Our robot's tower stands on four 20 mm posts around a laser scanner. Please design the cover for two of them: the front corner that is on the left as you face the robot, and the one diagonally opposite. It hides the post and, at the rear corner, a cable trunk too, and carries no load.

From the scanner's axis the post is 164 mm across and 197 along, the trunk 151 and 178. The scan plane is 380 mm above the floor, and each cover may hide 16 degrees of it at most. Below is a painted ABS deck, level at 288 mm near its rim and rising to about 314 at 114 across, 141 along. Above, an ABS ceiling falls from 471 mm at the outside to about 441 at 119 across, 146 along. The outside must run flush into a band of 366 × 480 mm with 35 mm corners at 471. 240 a year, painted blue.

Seen from the scanner, only the cover's angular width matters. So the section is a wedge that widens away from the scanner, with its nose, rounded to an 8 mm radius, toward the axis. At 380 mm it hides about 14 degrees, and inside it still clears the post by 6 mm.

A closed hollow section can't be formed from one sheet, and 240 a year justify a small mould, so it is moulded in ABS, which bonds to deck and ceiling. Every face leans in toward the top, by 0.8 degrees or more, so part and core draw along the pillar. Walls are 2.5 mm. With a straight core the wall would thicken to about 6 mm at the flared foot and show sink marks through the paint, so the core flares too and keeps the wall there between about 2.2 and 2.8 mm. Only at the two foot pegs, which carry on the straight wall, does the core stay straight. There the wall is up to about 6 mm thick over little more than the peg's width, so these two spots will still sink and must be filled before painting.

The ends follow deck and ceiling with room for glue, and the foot flares into the deck. Two tapered pegs at each end enter 6 mm holes and place the cover while the glue sets. They carry the wall on, so each is only a slice of a 5.6 mm round, 1.7 mm thick and 5 mm wide. A half turn about the scanner's axis puts the same piece at the opposite corner, so one mould serves both.

The part in build123d (millimetres):

```python
"""Left pillar, in its place at the front: x = y = 0 is the scanner's axis, -y is the robot's front, and z = 0 lies 271 mm above the floor.

The heights in the constants are above the floor. The pillar is built as its mirror image, the front right one, and mirrored at the end.
"""

from functools import cache
from math import atan, cos, radians, sin, tan
from build123d import *

BOND = 0.2  # glue line
CHASSIS_T = 4
CHASSIS_Z = 133
FLOOR = CHASSIS_Z + CHASSIS_T
STANDOFF_L = 119
STRIP, STRIP_GAP = 10, 1
DECK_T = 4
MID_Z = FLOOR + STANDOFF_L
MID_TOP = MID_Z + DECK_T
RIM_Z = MID_TOP + STRIP + STRIP_GAP
LEDGE_Z = 288
HILL = [(287.5, 198, 284, 75), (301, 167, 223, 68), (313, 136, 163, 66), (324, 106, 114, 80), (341, 75, 76, 70), (361, 44, 44, 43)]  # z, half width, half depth, corner
HILL_WALL = [(3, 0), (3, 0), (3, 0), (3.2, 0), (3.2, 0.4), (3.2, 0.6)]  # down and inward: the formed sheet thins toward the foot
BEAM_W = 366
BEAM_D = 480
BEAM_R = 35
BEAM_Z = 471
VAULT = [(BEAM_Z, 173, 230, 25), (415, 124, 74, 35)]  # z, half width, half depth, corner
VAULT_EDGE = 9
BOSS_Z = 406
BOSS_R0 = 53
BOSS_R1 = 67
PILLAR = [(280, 199, -277, 45, (114, -141), (173, -273), (199, -176)), (BEAM_Z, BEAM_W / 2, -BEAM_D / 2, BEAM_R, (119, -146), (162, -237), (BEAM_W / 2, -177))]
PILLAR_WALL, PILLAR_NOSE, PILLAR_EDGE, HILL_BOND = 2.5, 8, 4, 0.3
BLEND_AT, BLEND_FALL, BLEND_R, BLEND_SWEEP, BLEND_SINK = (160, -200, 310), (13.5, 5.5), 26, 39, 0.3  # the foot's blend starts on a plane that falls with the deck, outward and forward
FOOT_PEGS, HEAD_PEGS = [(0, 85, 297), (1, 30, 309)], [(0, 74, 465), (1, 27, 448)]
PEG_D = 5.6
PEG_L = 5
PEG_INSET = 3.6
PEG_DRAFT = 2
UP = (Align.CENTER, Align.CENTER, Align.MIN)


def slope(angle):
    return tan(radians(angle))


def near(shapes, *points):
    return [min(shapes, key=lambda s: (s.center() - Vector(p)).length) for p in points]


def rounded(z, half_w, half_d, r):
    with BuildSketch(Plane.XY.offset(z)) as plan:
        RectangleRounded(2 * half_w, 2 * half_d, r)
    return plan.sketch.face()


@cache
def hill(drop=0, hollow=False):
    walls = HILL_WALL if hollow else [(0, 0)] * len(HILL)
    return Solid.make_loft([rounded(z - drop - down, *(size - inward for size in plan)).outer_wire() for (z, *plan), (down, inward) in zip(HILL, walls)])


def peg_place(face, run, z):
    """Where a peg of the front right pillar passes the surface of deck or ceiling."""
    low, high = PILLAR
    rise = (z - low[0]) / (high[0] - low[0])
    inner, outer = (Vector(low[k]) * (1 - rise) + Vector(high[k]) * rise for k in (4, 5 + face))
    way = (outer - inner).normalized()
    return inner + way * run + Vector(-way.Y, way.X) * (-PEG_INSET if face else PEG_INSET) + Vector(0, 0, z)


@cache
def vault(wall=0):
    """The ceiling's hollow, down from the beam's lower edge; a wall moves each crease along its bisector."""
    (top, *rim), (low, *floor) = VAULT
    shift = [wall * tan(atan((top - low) / (a - b)) / 2) for a, b in zip(rim[:2], floor[:2])]
    rows = [rounded(z - BEAM_Z + wall, w - shift[0], d - shift[1], r - shift[1]) for z, w, d, r in VAULT]
    cone = wall * tan(atan((low - BOSS_Z) / (BOSS_R1 - BOSS_R0)) / 2)
    with BuildPart() as body:
        loft(rows, ruled=True)
        fillet(body.edges().group_by(Axis.Z)[0], VAULT_EDGE - wall)
        with Locations((0, 0, BOSS_Z - BEAM_Z + wall)):
            Cone(BOSS_R0 - cone, BOSS_R1 - cone, low - BOSS_Z, align=UP)
    return body.part


def pillar_section(row, wall):
    z, x, y, r, inner, front, side = row
    inner, front, side = map(Vector, (inner, front, side))
    with BuildSketch() as plan:
        with Locations((x - 150, y + 150)):
            RectangleRounded(300, 300, r)
        Polygon(inner, inner + (front - inner) * 2, (2 * x, 2 * y), inner + (side - inner) * 2, align=None, mode=Mode.INTERSECT)
        fillet(near(plan.vertices(), front, side), PILLAR_EDGE)
        fillet(near(plan.vertices(), inner), PILLAR_NOSE)
        if wall:
            offset(amount=-wall)
    return plan.sketch.face().moved(Pos(0, 0, z - RIM_Z))


@cache
def pillar_body(wall=0):
    return Solid.make_loft([pillar_section(row, wall).outer_wire() for row in PILLAR], ruled=True)


def peg_lands():
    """Where the core stays straight, so that the foot pegs hang on the wall; they widen toward the top, so that the core draws."""
    land = Solid.make_loft([rounded(z, PEG_D / 2 + BOND + z * slope(PEG_DRAFT), PEG_D + PEG_INSET, 1).outer_wire() for z in (-2 * PEG_L, 4 * PEG_L)], ruled=True)
    places = [(peg_place(face, run, z), peg_place(face, run + 1, z)) for face, run, z in FOOT_PEGS]
    return [land.moved(Plane(at - Vector(0, 0, RIM_Z), x_dir=beside - at, z_dir=(0, 0, 1)).location) for at, beside in places]


@cache
def pillar_skin(wall=0):
    """The pillar's outside, with its foot swept out into the deck; or its core, which flares with it a wall further in."""
    body, r, count = pillar_body(wall), BLEND_R + wall, 240 if wall else 120  # the core's corners are tighter
    stations = [k / count for k in range(count)]
    top = Plane(Vector(BLEND_AT) - Vector(0, 0, RIM_Z), z_dir=(slope(BLEND_FALL[0]), -slope(BLEND_FALL[1]), 1))
    rows = []
    for a in [radians(BLEND_SWEEP * BLEND_R / r * k / 3) for k in range(4)]:
        line, grow = section(body, top.offset(-r * sin(a))).face().outer_wire(), r * (1 - cos(a)) - BLEND_SINK
        rows.append(Wire([Edge.make_spline([line @ u + (line % u).cross(top.z_dir) * grow for u in stations], periodic=True, parameters=[*stations, 1])]))
    foot = Solid.make_loft(rows)
    return body + (foot - peg_lands() if wall else foot)


@cache
def pillar_ends():
    """What the pillar is fitted between: the deck below and the ceiling above, a glue line away, with room for the pegs."""
    below = hill(RIM_Z - HILL_BOND) + Solid.make_box(600, 700, 60, Plane((-300, -350, LEDGE_Z - RIM_Z + BOND - 60)))
    above = vault() + Solid.make_box(600, 700, 30, Plane((-300, -350, 0)))
    taper = PEG_L * slope(PEG_DRAFT)
    pegs = [[Solid.make_cone(PEG_D / 2 + taper, PEG_D / 2 - taper, 2 * PEG_L, Plane(peg_place(*peg) - Vector(0, 0, RIM_Z + way * PEG_L), z_dir=(0, 0, way))) for peg in end] for end, way in ((FOOT_PEGS, -1), (HEAD_PEGS, 1))]
    return below - pegs[0], above.moved(Pos(0, 0, BEAM_Z - RIM_Z - BOND)) - pegs[1]


@cache
def make_right_pillar():
    outer, inner, ends = pillar_skin(), pillar_skin(PILLAR_WALL), pillar_ends()
    with BuildPart() as p:
        add(outer)
        add(inner, mode=Mode.SUBTRACT)
        for end in ends:
            add(end, mode=Mode.SUBTRACT)
    return p.part


right = make_right_pillar()
with BuildPart() as p:
    mirror(right, Plane.YZ)

result = p.part
```
